Two of these hold the front plate of a texture spray gun, so 12,000 are needed a year. Each runs on an M5 × 0.8 stud. One stud stands 10 mm out of a spring washer of 10 mm outside diameter, the other 9 mm out of a flat clip with a 5.5 mm hole. The spray passes 21.5 mm from the nearer stud's centre and must not be touched. The user slackens and tightens them by hand, with wet fingers or gloves, each time the spray is changed; about 300 N of clamping force is wanted, and splashes of compound are rinsed off with water.

Fingers need a grip and the stud needs a thread; nothing else is asked, so the nut is a plain turned piece, knurled, tapped and parted off the bar in one run. Brass C360 cuts quickly, runs well on a steel stud and doesn't rust.

At 10.5 mm long it covers both stud ends, so no sharp thread meets the fingers, and all 9 or 10 mm of stud is engaged. The knurled part is 12 mm across and ends 15.5 mm short of the spray's centre. For 300 N the fingers must give about 0.2 × 300 N × 5 mm = 0.3 N·m.

Below the knurl is a neck 11 mm across and 3.5 mm long. Its flat end covers the 10 mm washer, and on the clip it bears well outside the 5.5 mm hole. The outer end has a 0.8 mm chamfer.

The part in CadQuery (millimetres):

```python
"""Thumb nut. Knurled above its neck; the knurl is drawn plain"""

import cadquery as cq

M5 = 5
THUMB_D, THUMB_NECK_D, THUMB_LENGTH, THUMB_NECK, THUMB_CHAMFER = 12, 11, 10.5, 3.5, 0.8

# Half section, points (radius, z)
profile = [
    (M5 / 2, 0),
    (THUMB_NECK_D / 2, 0),
    (THUMB_NECK_D / 2, THUMB_NECK),
    (THUMB_D / 2, THUMB_NECK + 0.5),
    (THUMB_D / 2, THUMB_LENGTH - THUMB_CHAMFER),
    (THUMB_D / 2 - THUMB_CHAMFER, THUMB_LENGTH),
    (M5 / 2, THUMB_LENGTH),
]

result = cq.Workplane("XZ").polyline(profile).close().revolve(360, (0, 0, 0), (0, 1, 0))
```
